This is the 1,000 mm beam of a belt-driven axis; a roller carriage runs along it. Datum: x from the centre plane, z up from the underside, y from mid-length.

- Hold two 16 mm steel shafts at x ±50, z 100. Rollers press on their outer sides. Each shaft has a 6 mm pin at y 0 that points inward and ends at x ±21.
- Let a 50 mm wide belt return inside, between z 34.3 and 38.9. Its upper strand and clamps pass from z 120.9 up.
- Take four M8 screws in each end, at x ±20, z 60 and 100, entering 17 mm.
- Accept slot 8 nuts on a 40 mm grid, underneath and at the sides.
- Held at its ends, sag under 0.2 mm with 2,000 N at mid-span.
- 120 a year; other lengths will follow.

One section for every length points to an extrusion, in 6063-T6, which fills thin webs and hollow chambers well. It is 80 x 120 mm, and 105 mm wide over the shaft seats. With an estimated 568 cm⁴ it sags 0.10 mm under 2,000 N.

The shaft seats need no machining. Two jaws leave a 15.5 mm mouth, spring open for the 16 mm shaft and press it onto two lands behind. A slot behind each seat lets the jaws give. As the rollers push inward, the load goes into the lands.

The belt's chamber leaves at least 4 mm free around the belt. Further voids save metal.

Core holes of 6.8 mm come from the die at the tapping size for M8, so the ends are only tapped, 22 mm deep. The pins enter 6.02 mm cross holes that run into the upper cores. After sawing, the ends are milled square and the track is anodised.

The part in CadQuery (millimetres):

```python
"""Track profile."""

import math

import cadquery as cq

GRID = 40
SLOT_W, SLOT_LIP, SLOT_HEAD, SLOT_DEPTH, SLOT_MOUTH_R = 8, 4.5, 21, 12.5, 0.8
SLOT_CHAMBER = [(SLOT_W / 2, -SLOT_LIP, 0.6), (SLOT_HEAD / 2, -SLOT_LIP, 0.7), (8, -9, 8), (SLOT_W / 2, -SLOT_DEPTH, 4)]  # right half, as corners (u, v, radius)
CORE_D = 6.8
CORNER_R, CORNER_HOLE_D, CORNER_HOLE_IN = 4, 4.2, 5
TRACK_L, TRACK_W, TRACK_H = 1000, 80, 120
SHAFT_D = 16
SHAFT_X = 50
SHAFT_Z = 100
LIP_X, LIP_H, LIP_R = 52.5, 21, 1.5
JAW_GAP, JAW_RELIEF, LAND_U = 15.5, 17, -3.5
JAW = [(LIP_X - SHAFT_X, JAW_GAP / 2, 0.8), (1.2, JAW_GAP / 2, 1), (0.2, JAW_RELIEF / 2, 1), (-3, JAW_RELIEF / 2, 3), (-5.5, 5, 0)]  # upper jaw, about the shaft's axis
CORE_VOID = [(4, -16.2, 0.5), (4.6, -15.2, 0.5), (10.8, -15.2, 0.8), (8, -10.6, 8), (4, -7.2, 1)]  # under each upper core
HEAD_VOID = [(4.5, -15.2, 1), (8, -9, 10), (12.6, -4.7, 1), (12.6, 4.7, 1), (8, 9, 10), (4.5, 15.2, 1)]  # between the upper cores
FLAT_CHAMBER = [(5.5, 74.8, 6), (12, 67.5, 1), (24.8, 67.5, 1), (33, 74.5, 1.5), (33, 80, 4)]
BELT_CHAMBER = [(5.5, 7.5, 6), (12.6, 15.8, 2), (12.6, 27.5, 4), (24.8, 27.5, 2), (33, 35, 7), (33, 45, 7), (24.8, 52.5, 2),
                (12.6, 52.5, 4), (12.6, 64.2, 2), (4.8, 72.5, 5)]  # the belt returns in it
CORE_TAP = 22
DOWEL_D = 6
DOWEL_PLAY = 0.02
PULLEY_Z = 80


def rounded(corners):
    """A closed wire from corners (u, v, radius)."""
    points = [cq.Vector(u, v) for u, v, _ in corners]
    line = cq.Workplane("XY")
    for i, (p, corner) in enumerate(zip(points, corners)):
        r = corner[2]
        back = (points[i - 1] - p).normalized()
        ahead = (points[(i + 1) % len(points)] - p).normalized()
        half_angle = back.getAngle(ahead) / 2
        setback = r / math.tan(half_angle)
        start, end = p + back * setback, p + ahead * setback
        line = line.lineTo(start.x, start.y) if i else line.moveTo(start.x, start.y)
        if r:
            middle = p + (back + ahead).normalized() * (r / math.sin(half_angle) - r)
            line = line.threePointArc((middle.x, middle.y), (end.x, end.y))
    return line.close().val()


def both_sides(half):
    """The corners of an outline that is symmetric about u = 0, from those of its right half."""
    return half + [(-u, v, r) for u, v, r in reversed(half)]


def slot_section():
    """Slot 8 in a face that lies on v = 0, with the metal below."""
    return rounded(both_sides([(SLOT_W / 2 + 2, 1, 0), (SLOT_W / 2 + 2, 0, 0), (SLOT_W / 2, 0, SLOT_MOUTH_R), *SLOT_CHAMBER]))


def at(x, z, angle=0):
    """A place in the section, turned by angle."""
    return cq.Location(cq.Vector(x, z, 0), cq.Vector(0, 0, 1), angle)


def track_section():
    half_w, core_x = TRACK_W / 2, GRID / 2
    upper = [*((SHAFT_X + u, v, r) for u, v, r in reversed(JAW)), (LIP_X, LIP_H / 2, LIP_R), (half_w, LIP_H / 2, SLOT_MOUTH_R)]
    lips = [(x, SHAFT_Z - v, r) for x, v, r in reversed(upper)] + [(x, SHAFT_Z + v, r) for x, v, r in upper]
    land_v = math.sqrt((SHAFT_D / 2) ** 2 - LAND_U**2)
    lands = cq.Workplane("XY").moveTo(LAND_U, land_v).threePointArc((-SHAFT_D / 2, 0), (LAND_U, -land_v)).close().val()
    section = cq.Sketch().face(rounded(both_sides([(half_w, 0, CORNER_R), *lips, (half_w, TRACK_H, CORNER_R)])))
    for side in (1, -1):
        section = (
            section
            .push([at(side * core_x, TRACK_H), at(side * core_x, 0, 180), *[at(side * half_w, z, -side * 90) for z in (GRID / 2, 1.5 * GRID)]])
            .face(slot_section(), mode="s")
            .push([at(side * SHAFT_X, SHAFT_Z, 90 - side * 90)])  # shaft seat
            .face(lands, mode="s")
            .push([at(side * half_w, SHAFT_Z, -side * 90)])  # the slot behind the seat lets its lips spring
            .face(rounded(both_sides([(SLOT_W / 2, SHAFT_X - half_w, 0), *SLOT_CHAMBER])), mode="s")
            .push([at(side * core_x, SHAFT_Z)])
            .face(rounded(both_sides(CORE_VOID)), mode="s")
        )
    section = section.push([at(0, SHAFT_Z)]).face(rounded(both_sides(HEAD_VOID)), mode="s").reset()
    for chamber in (FLAT_CHAMBER, BELT_CHAMBER):
        section = section.face(rounded(both_sides(chamber)), mode="s")
    return section


track = (
    cq.Workplane("XZ", origin=(0, TRACK_L / 2, 0))
    .placeSketch(track_section())
    .extrude(TRACK_L)
    .center(0, TRACK_H / 2)
    .rarray(GRID, GRID, 2, 3)
    .circle(CORE_D / 2)
    .cutThruAll()
    .rarray(TRACK_W - 2 * CORNER_HOLE_IN, TRACK_H - 2 * CORNER_HOLE_IN, 2, 2)
    .circle(CORNER_HOLE_D / 2)
    .cutThruAll()
)
for s in (1, -1):
    # M8 threads for the four screws in each end
    track = track.cut(
        cq.Workplane("XZ", origin=(0, s * TRACK_L / 2, PULLEY_Z)).rarray(GRID, GRID, 2, 2).circle(4).extrude(s * CORE_TAP)
    )
    # dowel holes into the cores
    track = track.cut(
        cq.Workplane("YZ", origin=(s * GRID / 2, 0, SHAFT_Z)).circle((DOWEL_D + DOWEL_PLAY) / 2).extrude(s * SLOT_DEPTH)
    )

result = track
```
